Above the lidar of a floor cleaning robot sits a front panel that carries three ultrasonic rangers and covers the electronics. Measure in mm from the centre plane, from the robot's middle (y, rearward) and from the floor (z).

A steel bulkhead, front face at y −114, takes it with screws from behind at x/z ±223/285 and ±209/385. Cables in front of that bulkhead reach y −182. The lidar's top is at z 244.5, y −200, and its view below that must stay open. The cover underneath has a back wall at y −68 that ends at z 244.4 and, behind the lidar, steps forward to y −162 within x ±67; the hood above has a lower edge that falls from z 420 at y −200 to z 381 at y −25. The rangers sit in rubber sleeves made for 25 mm holes, at z 348: one in the middle, and one at x 185 on each side, looking about 40° outward. Yearly need: 1,500.

One moulding can be both the face and the roof of the lidar's slot, so no joint lies above the sensor. I use PC-ABS with a 3 mm wall, pulled forward.

The roof's underside is at about z 246.5 over the lidar, 2 mm above its top. It falls slightly toward the rear, which is its draft, and is notched to end on the lower cover's back wall. The flanks open rearward by 0.7° for the same reason.

The bow is rounded enough in plan that the wall itself faces about 40° outward at x 185. Each ranger therefore sits square in a plain hole, with no angled pocket. The wall also leans back, so all three look about 10° upward. Those 25 mm holes do not lie along the pull, so they are drilled after moulding.

Four bosses run back to y −114 along the pull, and the screws come through the bulkhead from behind. The upper edge follows the hood with a 0.8 mm seam.

The part in build123d (millimetres):

```python
"""Front panel."""

import math
from functools import cache
from build123d import *

SIDES = (1, -1)
LEFT = (1, 0, 0)
BACK = (0, 1, 0)
FAR = 400  # beyond the whole robot
PILOT = {2.9: 2.3, 4.2: 3.3, 4.8: 3.8}  # for thread-forming screws
WALL = 3  # of all covers
SEAM = 0.8
FULLNESS = 2.4  # of the nose in plan; 2 would be an ellipse
BASE_HALF_WIDTH, TUMBLEHOME, TUMBLEHOME_AT = 270, 32, 500  # the black body draws in toward the top
BASE_NOSE, NOSE_LEAN, WAIST_Z = 263, 50, 425
BROW_SLOPE, BROW_EASE = 1.4, 45  # above the waist the nose leans out again
SPLAY = 0.012  # the flanks open toward the rear, as draft
SLOT_ROOF = 247
SLOT_BACK_Y = -68
TOWER_HALF, TOWER_Y = 67, -162  # the block behind the lidar
FACE_SEAM = [(-260, 423), (-200, 420), (-145, 417), (-100, 410), (-60, 397), (-25, 381)]  # y, z
SONAR_Z, SONAR_X, SONAR_HOLE = 348, 185, 25
BOSS_D, BOSS_DRAFT = 8, 0.6
BULKHEAD_Y = -114
PANEL_BOSSES = [(s * x, z) for s in SIDES for x, z in ((223, 285), (209, 385))]


def facing(point, way, across=None):
    """A place whose z points that way."""
    return Location(Plane(origin=point, x_dir=across or (BACK if abs(Vector(way).normalized().X) > 0.95 else LEFT if abs(Vector(way).X) < 1e-9 else None), z_dir=way))


def holes(places, d, depth):
    """Cuts holes into the piece that is being built, along -z of each place."""
    with Locations(*places):
        Cylinder(d / 2, depth, align=(Align.CENTER, Align.CENTER, Align.MAX), mode=Mode.SUBTRACT)


def boss(place, length, bore, d=BOSS_D, pin_draft=BOSS_DRAFT):
    """A drafted screw boss whose end lies at the place; it runs along -z into the wall."""
    root, slope, narrowing = Plane(place * Rot(180, 0, 0)), math.tan(math.radians(BOSS_DRAFT)), math.tan(math.radians(pin_draft))
    mouth = bore / 2 + 6 * narrowing
    pin = Solid.make_cone(mouth, mouth - (length + 2) * narrowing, length + 2, root.offset(-1)) if pin_draft else Solid.make_cylinder(mouth, length + 2, root.offset(-1))
    return Solid.make_cone(d / 2, d / 2 + length * slope, length, root) - pin


def half_width(z):
    return BASE_HALF_WIDTH - TUMBLEHOME * (z / TUMBLEHOME_AT) ** 1.8


def nose(z, brow=True):
    over = max(z - WAIST_Z, 0) * brow
    return BASE_NOSE - NOSE_LEAN * (z / WAIST_Z) ** 2.1 + BROW_SLOPE * (math.hypot(over, BROW_EASE) - BROW_EASE)


def nose_point(turn, wide, deep):
    """The point of the nose's plan that lies so many degrees round from straight ahead."""
    s, c = math.sin(math.radians(turn)), math.cos(math.radians(turn))
    r = (abs(s) ** FULLNESS + abs(c) ** FULLNESS) ** (-1 / FULLNESS)
    return Vector((wide - SPLAY * deep * r * c) * r * s, -deep * r * c)


def skin_at(x, z):
    """The point of the black nose at x and z, and its outward normal."""
    def point(x, z):
        y = -nose(z)
        for _ in range(4):
            y = -nose(z) * (1 - (abs(x) / (half_width(z) + SPLAY * y)) ** FULLNESS) ** (1 / FULLNESS)
        return Vector(x, y, z)
    return point(x, z), (point(x + 1, z) - point(x - 1, z)).cross(point(x, z + 1) - point(x, z - 1)).normalized()


def smooth(points, **options):
    return Edge.make_spline(points, parameters=list(range(len(points))), **options)


def closed(edge, *corners):
    """The curve, closed by straight lines through the corners."""
    way = [edge @ 1, *map(Vector, corners), edge @ 0]
    return Wire([edge, *(Edge.make_line(a, b) for a, b in zip(way, way[1:]))])


def across(wire, half=FAR):
    """A side outline, drawn at x = 0, as a prism through the robot."""
    return Solid.extrude(Face(wire).moved(Pos(-half, 0, 0)), (2 * half, 0, 0))


def side_points(points):
    return [Vector(0, y, z) for y, z in points]


@cache
def black_body(wall, low, high, rows, end_y):
    """The black body from the nose to end_y, drawn in by wall."""
    sections = []
    for k in range(rows):
        z, brow = low + (high - low) * k / (rows - 1), high > WAIST_Z + 20
        wide, deep = half_width(z) - wall, nose(z, brow) - wall * math.hypot(1, nose(z + 0.5, brow) - nose(z - 0.5, brow))
        step = deep * math.pi / 18
        bow = smooth([nose_point(t, wide, deep) + (0, 0, z) for t in range(-90, 91, 10)], tangents=[(SPLAY * step, -step, 0), (SPLAY * step, step, 0)], scale=False)
        sections.append(closed(bow, *((s * (wide + SPLAY * end_y), end_y, z) for s in SIDES)))
    return Solid.make_loft(sections)


def over_slot(wall):
    """What lies above the slot's roof, which falls toward the rear as draft."""
    return across(Wire.make_polygon(side_points([(-300, SLOT_ROOF + 0.5 + wall), (30, SLOT_ROOF - 2.7 + wall), (30, 460), (-300, 460)])))


@cache
def face_seam(drop):
    return Edge.make_spline(side_points([(y, z - drop) for y, z in FACE_SEAM]))


@cache
def panel_outer():
    return black_body(0, 235, 440, 5, 10) & over_slot(0)


@cache
def panel_outline():
    outline = across(closed(face_seam(SEAM), *side_points([(-25, 230), (-260, 230)])))
    half, tip = TOWER_HALF - WALL, TOWER_Y + WALL
    with BuildPart() as notch:  # the roof ends on the lower cover's back wall, which steps forward behind the lidar
        with BuildSketch(Plane.XY.offset(SLOT_ROOF - 12)):
            Polygon((-half + 2, tip), (half - 2, tip), (half, SLOT_BACK_Y + 4), (246, SLOT_BACK_Y + 4), (248, 0), (-248, 0), (-246, SLOT_BACK_Y + 4), (-half, SLOT_BACK_Y + 4), align=None)
        extrude(amount=20)
    return outline.cut(notch.part)


@cache
def panel_room():
    bosses = [boss(facing((x, BULKHEAD_Y, z), BACK), 36, PILOT[4.2]) for x, z in PANEL_BOSSES]
    return (black_body(WALL, 231, 444, 5, 14) & over_slot(WALL)).cut(*bosses)


def sonar_places():
    return [facing(*skin_at(x, SONAR_Z)) for x in (-SONAR_X, 0, SONAR_X)]


@cache
def moulded_front_panel():
    with BuildPart() as panel:
        add(panel_outer(), clean=False)
        add(panel_outline(), clean=False, mode=Mode.INTERSECT)
        add(panel_room(), clean=False, mode=Mode.SUBTRACT)
    return panel.part


with BuildPart() as panel:
    add(moulded_front_panel())
    holes([place * Pos(0, 0, 2) for place in sonar_places()], SONAR_HOLE, 10)

result = panel.part
```
